The top panel closes a children's cupboard and holds the strap that ties it to the wall. Measure x from the middle, y back from the front edge, on the underside.

You lie on two uprights at x = ±232 to ±250, y = 0 to 310. At x = ±241 they carry 8 mm dowels, 10 mm proud, at y = 37 and 261. They also hold 15 mm cams at y = 77 and 221, whose bolts screw into you with 11 mm of thread in a 5 mm hole. The back panel, 3 thick and 473 wide, has its front face at y = 296 and rises 4 mm into you. The door, just ahead of you, stands 34 mm above the uprights' ends.

The strap lies on your upper face. An M6 countersunk screw from inside holds it at x = 0, y = 270, with up to 60 N toward the wall when a child hangs on the door. Clothes lie below, so nothing may snag. We need 2,000 a year.

Thickness is settled by the cam bolts. Their 11 mm thread needs a hole 12 mm deep, and a 15 mm board leaves 3 mm above it. An 18 mm board would add 0.35 kg for nothing, and the door hides the front edge either way.

The panel is MDF, 500 × 310 mm, flush with the uprights' outer faces. It is routed from the underside, which carries every blind hole and the groove, then lacquered. The edges around both faces are eased by 1 mm. So are the four upright corner edges: a child can knock against the front ones when the door is open, and easing the faces' edges alone would leave them sharp.

Dowel holes are 8.3 mm, since lacquer closes them a little. The groove is 4 mm wide and 5 deep, so the back has play in thickness and height. It ends over the uprights, out of sight.

The strap's 6.6 mm hole goes right through, so the screw clamps the board instead of relying on thread in MDF. Its countersink lets the head lie flush above the clothes.

CAD program (CadQuery, mm):

```python
"""Top, drawn upside down: its underside is z = 0 and faces up, with the board below it."""

import cadquery as cq

WIDTH, DEPTH, BOARD = 500, 310, 18
INSIDE = WIDTH - 2 * BOARD
TOP_T = 15
SIDE_X = (WIDTH - BOARD) / 2
EASE = 1
BORE_PLAY = 0.3  # lets a fitting into a bore that primer and lacquer close by 0.24
M6_CLEAR = 6.6
M6_HEAD = 13.44
BACK_T, BACK_PLAY = 3, 0.5
GROOVE_FRONT, GROOVE_W, GROOVE_DEEP = 296, BACK_T + 2 * BACK_PLAY, 5
GROOVE_Y = GROOVE_FRONT + GROOVE_W / 2
ROWS, CAM_ROWS = (37, 261), (77, 221)  # behind the front edge: dowels; cams and their bolts
BOLT_PILOT = 5
BOLT_DEEP = 12
DOWEL_D = 8
DOWEL_FACE = 10
DOWEL_BORE = DOWEL_D + BORE_PLAY  # in this panel; the uprights' ends are bored to size after lacquering
STRAP_Y = 270
ENDS = (-1, 1)
JOINT_DOWELS = [(s * SIDE_X, y) for s in ENDS for y in ROWS]
JOINT_SCREWS = [(s * SIDE_X, y) for s in ENDS for y in CAM_ROWS]

top = (
    cq.Workplane("XY", origin=(0, 0, -TOP_T))
    .box(WIDTH, DEPTH, TOP_T, centered=(True, False, False))
    .edges()  # the upright corner edges too, which a child can knock against
    .fillet(EASE)
)

result = (
    top.faces(">Z")
    .workplane(origin=(0, 0, 0))
    .pushPoints([(0, GROOVE_Y)])
    .slot2D(INSIDE + 2 * GROOVE_DEEP + GROOVE_W, GROOVE_W)
    .cutBlind(-GROOVE_DEEP)
    .pushPoints(JOINT_DOWELS)
    .hole(DOWEL_BORE, DOWEL_FACE)
    .pushPoints(JOINT_SCREWS)
    .hole(BOLT_PILOT, BOLT_DEEP)
    .pushPoints([(0, STRAP_Y)])
    .cskHole(M6_CLEAR, M6_HEAD, 90)
)
```
